We need a removable bottom cover for a small robot's splash-proof hull, which also carries its circuit board and meets grit and stones from below. With x from the hull's nose and y from its centre plane, it drops into a recess of 149.3 x 89.3 mm with 1.5 mm corners, centred at x = 77.5, and presses a foam seal under four M3 screws at x = 7 and 148, y = ±40.5; the board stands on four press-in standoffs of 4.2 mm shank, 32 x 66 mm apart round x = 102. The hull must drain and breathe through the cover, and the only places sheltered from splashes are under two cross tunnels at x = 22 and 131.15, at least 12.4 mm wide, each relieved by 1 mm over the middle 16 mm of its length; ten are made a year.

A flat cover that takes stones and presses a seal wants a stiff, rustproof sheet: 2 mm 5052 aluminium, cut by laser and tumbled. No bends are needed, because the hull's recess holds its edge.

The plate is 148.5 x 88.5 mm, which leaves 0.4 mm a side in the recess. The hull screws get 3.6 mm holes, free enough for a printed hull. The standoffs' four holes are drilled to 4.2 mm after cutting, since a press fit needs a truer hole than the laser leaves.

Two slots of 16 x 6 mm lie across the plate under the tunnels. Even the narrower tunnel, 12.4 mm, overhangs its slot by 3.2 mm on each side, so a splash from below meets its underside while water inside can still run out through the 1 mm gap.

CAD program (build123d, mm):

```python
"""Floor plate."""

import math
from build123d import *

SIDES = (-1, 1)  # left, right
M3_FREE = 3.6
HULL_LENGTH, HULL_WIDTH = 155, 95
BOTTOM = 17
SEAM = 37
WALL = 2.5
DRAFT = 1
POST_INSET = 7
POSTS = [(x, s * (HULL_WIDTH / 2 - POST_INSET)) for x in (POST_INSET, HULL_LENGTH - POST_INSET) for s in SIDES]
FLOOR_T = 2
FLOOR_PLAY = 0.4
DRAIN_L = 16
DRAIN_W = 6
FRONT_X = 22
REAR_X = 130.4
LET_OFF, TAKE_UP = 1.5, 3
SLOT_X = REAR_X + (TAKE_UP - LET_OFF) / 2
CORNER_R = 1.5
BOARD_X = 102
BOARD_HOLES = (32, 66)
STANDOFF_D = 4.2


def lean(z):
    """How far the draft has drawn the hull's walls in at that height."""
    return abs(z - SEAM) * math.tan(math.radians(DRAFT))


DRAINS = [(FRONT_X, 0), (SLOT_X, 0)]


def floor_outline():
    inset = WALL + lean(BOTTOM) + FLOOR_PLAY
    with BuildSketch() as outline:
        with Locations((HULL_LENGTH / 2, 0)):
            RectangleRounded(round(HULL_LENGTH - 2 * inset, 1), round(HULL_WIDTH - 2 * inset, 1), CORNER_R)
        with Locations(*POSTS):
            Circle(M3_FREE / 2, mode=Mode.SUBTRACT)
        with Locations((BOARD_X, 0)):
            with GridLocations(*BOARD_HOLES, 2, 2):
                Circle(STANDOFF_D / 2, mode=Mode.SUBTRACT)
        with Locations(*DRAINS):
            SlotOverall(DRAIN_L, DRAIN_W, rotation=90, mode=Mode.SUBTRACT)
    return outline.sketch


with BuildPart() as plate:
    extrude(floor_outline(), amount=FLOOR_T)

result = plate.part
```
